Back cover of a fogging robot, from the skirts' seam at z = 264 upward. Origin on the floor under the axle; x forward, y left.

- The flank covers lap over it. Their edge runs through (x, z) = (0, 345), (-60, 611), (-153, 833) and (-275, 922). On the flanks their top falls from about z = 948 at x = -135 to 827 at x = 0, and this cover must stay under it.
- Two handle legs, 18 mm wide and 35 high, pass through at y = ± 141.5, z = 819. Their screws, at x = -118 and -58, are driven from the sides with the cover in place.
- Four controls with 22 mm bushes at y = 140, z = 540, 605, 660 and 720.
- Cooling air, 70 m³/h, enters a duct behind it: 124 mm wide inside, from z = 277 to 437.
- Staff change a filter cartridge, 125 × 132 × 37 mm, which is lifted out above the duct, and service a pump and a valve round z = 832. Neither job may need the cover off.
- Sensor nuts, 27 mm in diameter, sit in both flanks at x = 5, z = 444.
- Fingers need a hold in both sides, near z = 594.

150 a year, in peroxide fog.

It is one vacuum-formed ABS shell, 3 mm thick, so the back has no seam of its own. All openings are cut afterwards, which suits 150 a year.

The shell lies a few millimetres inside the flank covers' surface, so they can lap over it. It reaches forward to the axle line up to z = 808, steps back to x = -130 and ends at z = 932, about 10 mm under their edge.

Ten slots, 116 × 6 mm, give 6,900 mm², so the air enters at 2.8 m/s. All lie within the duct's mouth.

Two openings, 203 × 153 mm, at z = 545 and 822 take doors of 200 × 150 mm with 1.5 mm all round. The cartridge passes the lower one.

The handle's openings leave 0.75 mm on each side. Bites of 32 mm clear the sensor nuts. Finger slots are cut from the sides with a 63 mm disc, 18.3 mm high. The controls' holes are 22.3 mm, square to the wall.

The part in CadQuery (millimetres):

```python
"""Rear cover."""

import math
import cadquery as cq

WALL, SEAM, BOND = 3, 1.5, 0.15  # formed ABS; gap between two covers; bond line
DRAFT = 1.5  # of the covers, from their parting
WAIST = 264
BAND_ROWS = [(250, 300, 300, 242, 5), (325, 299, 298, 242, 4.8), (400, 295, 292, 241, 4.5), (475, 289, 284, 239, 4.2),
             (550, 281, 274, 236, 4), (625, 272, 262, 232, 3.8), (700, 263, 249, 226, 3.7), (775, 256, 235, 217, 3.6),
             (850, 251, 220, 203, 3.4), (925, 247, 204, 182, 3.2), (1000, 238, 187, 152, 3)]
BAND_STEP = [-0.6, 3, 4.8, 5.4, 6, 6.5, 7, 8, 9, 10, 11]  # how far the rear cover lies under the flank covers' surface (the band), row by row
REAR_TOP, REAR_NOTCH, RANGER_CLEAR = 932, (-130, 808), 32  # the rear cover's top, its notch and its bite round the flank sensor's nut lie under the flank covers
STRIP_SAW, STRIP_SINK = 63, 6  # the disc that cuts the finger slots, and how far it sinks in
SONAR_AT = (5, 444)
GRIP_AT = (-155, 594)
GRIP_SIZE = (46, 18)
GRIP_RUN = 28  # the disc's travel along each finger slot
HANDLE_Z = 819
HANDLE_Y = 141.5
HANDLE_H, HANDLE_T, HANDLE_EDGE = 35, 18, 5
CONTROLS, CONTROLS_Y, PANEL_HOLE = {"stop": 720, "key": 605, "reset": 660, "release": 540}, 140, 22.3  # their heights in the rear cover's left corner
VENT_Z, VENT_ROWS, VENT_PITCH, VENT_SIZE = 357, 10, 16, (116, 6)  # cooling slots in the rear cover
DOOR, DOOR_Z, DOOR_CORNER = (200, 150), {"service": 545, "pump": 822}, 2  # the rear cover's doors, to the filter cartridge and to the pump and valve; their openings' corners
SIDES = (-1, 1)


def heading(angle):
    """The level unit vector at an angle from the nose."""
    return cq.Vector(math.cos(math.radians(angle)), math.sin(math.radians(angle)), 0)


def plan_point(t, behind, ahead, half, n):
    """The point of a plan at the angle t from the nose. Each quarter leans in by the draft from both partings."""
    c, s = (math.copysign(abs(round(v, 12)) ** (2 / n), v) for v in (math.cos(t), math.sin(t)))
    length, lean = ahead if c > 0 else behind, math.tan(math.radians(DRAFT))
    return cq.Vector((length - lean * half * abs(s)) * c, (half - lean * length * abs(c)) * s, 0)


def plan_points(behind, ahead, half, n, steps=8):
    """Points at even steps round a plan, anticlockwise from the nose, each with its outward normal."""
    found = []
    for quarter in range(4):
        fine = [plan_point((quarter + (1 - math.cos(k * math.pi / 300)) / 2) * math.pi / 2, behind, ahead, half, n) for k in range(301)]
        run = [0]
        for a, b in zip(fine, fine[1:]):
            run.append(run[-1] + (b - a).Length)
        found.append((fine[0], heading(90 * quarter)))
        for k in range(1, steps):
            s = run[-1] * k / steps
            i = max(j for j, r in enumerate(run) if r <= s)
            way = (fine[i + 1] - fine[i]).normalized()
            found.append((fine[i] + way * (s - run[i]), cq.Vector(way.y, -way.x, 0)))
    return found


def half_wire(points, side):
    """The half of a plan that lies toward side (0 ahead, 90 left, 180 behind, 270 right), closed along its parting."""
    first = (side // 90 - 1) * len(points) // 4
    arc = [points[(first + k) % len(points)] for k in range(len(points) // 2 + 1)]
    ways = [heading(side + turn) * (a - b).Length for turn, a, b in ((DRAFT, arc[0], arc[1]), (180 - DRAFT, arc[-1], arc[-2]))]
    curve = cq.Edge.makeSpline(arc, tangents=ways, parameters=list(range(len(arc))), scale=False)
    return cq.Wire.assembleEdges([curve, cq.Edge.makeLine(arc[-1], arc[0])])


def skin(rows, side, inset=0, steps=None):
    """Half of a body lofted through its rows, less inset square to its surface."""
    plans, wires = [plan_points(*row[1:]) for row in rows], []
    for k, row in enumerate(rows):
        below, above = max(k - 1, 0), min(k + 1, len(rows) - 1)
        leans = [(b[0] - a[0]).dot(p[1]) / (rows[above][0] - rows[below][0]) for a, p, b in zip(plans[below], plans[k], plans[above])]
        depth = inset + (steps[k] if steps else 0)
        wires.append(half_wire([p - n * (depth * math.hypot(1, lean)) + cq.Vector(0, 0, row[0]) for (p, n), lean in zip(plans[k], leans)], side))
    return cq.Solid.makeLoft(wires)


def seat(body, start, way):
    """Where a line from inside leaves a body; z points out of its surface and y up."""
    start, way = cq.Vector(*start), cq.Vector(*way)
    inside = cq.Edge.makeLine(start, start + way * 500).intersect(body)
    point = max((v.Center() for v in inside.Vertices()), key=lambda p: p.dot(way))
    wall = max(body.Faces(), key=lambda face: face.Area())
    normal = wall.normalAt(point)
    return cq.Plane(point, cq.Vector(0, 0, 1).cross(normal), normal)


def flank_seat(x, z):
    return seat(band_skin(), (x, -100, z), (0, -1, 0))


def on_left(place):
    """The same place on the other side of the robot."""
    origin, x_dir, normal = (cq.Vector(v.x * k, -v.y * k, v.z * k) for v, k in ((place.origin, 1), (place.xDir, -1), (place.zDir, 1)))
    return cq.Plane(origin, x_dir, normal)


def control_place(name):
    return seat(rear_body(), (-100, CONTROLS_Y, CONTROLS[name]), (-1, 0, 0))


def rear_holes():
    return [(control_place(name), PANEL_HOLE) for name in CONTROLS]


def drill_through(cover, holes):
    """Holes (place, diameter) square to a cover's wall."""
    for place, d in holes:
        cover = cover.cut(cq.Workplane(place).workplane(offset=-3 * WALL).circle(d / 2).extrude(4 * WALL))
    return cover


def band_skin():
    return skin(BAND_ROWS, 270)


def rear_body(inset=0):
    return skin(BAND_ROWS, 180, inset, BAND_STEP)


def grip_run(side):
    """From above, the two ends of the disc's way along a finger recess's slot."""
    place = seat(rear_body(), (GRIP_AT[0], side * 100, GRIP_AT[1]), (0, side, 0))
    ends = [place.toWorldCoords((k * GRIP_RUN / 2, 0, STRIP_SAW / 2 - STRIP_SINK)) for k in SIDES]
    return [cq.Vector(round(p.x, 1), round(p.y, 1), 0) for p in ends]


def ranger_bites():
    right = cq.Workplane(flank_seat(*SONAR_AT)).workplane(offset=-WALL).plane
    return [(right, RANGER_CLEAR), (on_left(right), RANGER_CLEAR)]


def vent_heights():
    return [VENT_Z + (k - (VENT_ROWS - 1) / 2) * VENT_PITCH for k in range(VENT_ROWS)]


def make_rear_cover():
    cover = cq.Workplane(obj=rear_body()).cut(cq.Workplane(obj=rear_body(WALL)))
    outline = (
        cq.Workplane("XZ")
        .polyline([(-330, WAIST + SEAM / 2), (-SEAM / 2, WAIST + SEAM / 2), (-SEAM / 2, REAR_NOTCH[1]), REAR_NOTCH, (REAR_NOTCH[0], REAR_TOP), (-330, REAR_TOP)])
        .close()
        .extrude(300, both=True)
    )
    cover = cover.intersect(outline)

    for side in SIDES:
        a, b = grip_run(side)
        middle, way = (a + b) * 0.5, b - a
        slot = (
            cq.Workplane("XY", origin=(middle.x, middle.y, GRIP_AT[1]))
            .slot2D(way.Length + STRIP_SAW, STRIP_SAW, math.degrees(math.atan2(way.y, way.x)))
            .extrude(GRIP_SIZE[1] / 2 + BOND, both=True)
        )
        cover = cover.cut(slot)

    vents = cq.Workplane("YZ").pushPoints([(0, z) for z in vent_heights()]).slot2D(*VENT_SIZE).extrude(-330)
    handles = (
        cq.Workplane("YZ")
        .pushPoints([(-HANDLE_Y, HANDLE_Z), (HANDLE_Y, HANDLE_Z)])
        .rect(HANDLE_T + SEAM, HANDLE_H + SEAM)
        .extrude(-330)
        .edges("|X")
        .fillet(HANDLE_EDGE + 0.5)
    )
    doors = (
        cq.Workplane("YZ")
        .pushPoints([(0, z) for z in DOOR_Z.values()])
        .rect(*(v + 2 * SEAM for v in DOOR))
        .extrude(-330)
        .edges("|X")
        .fillet(DOOR_CORNER)
    )
    cover = cover.cut(vents).cut(handles).cut(doors)
    return drill_through(cover, rear_holes() + ranger_bites())


result = make_rear_cover()
```
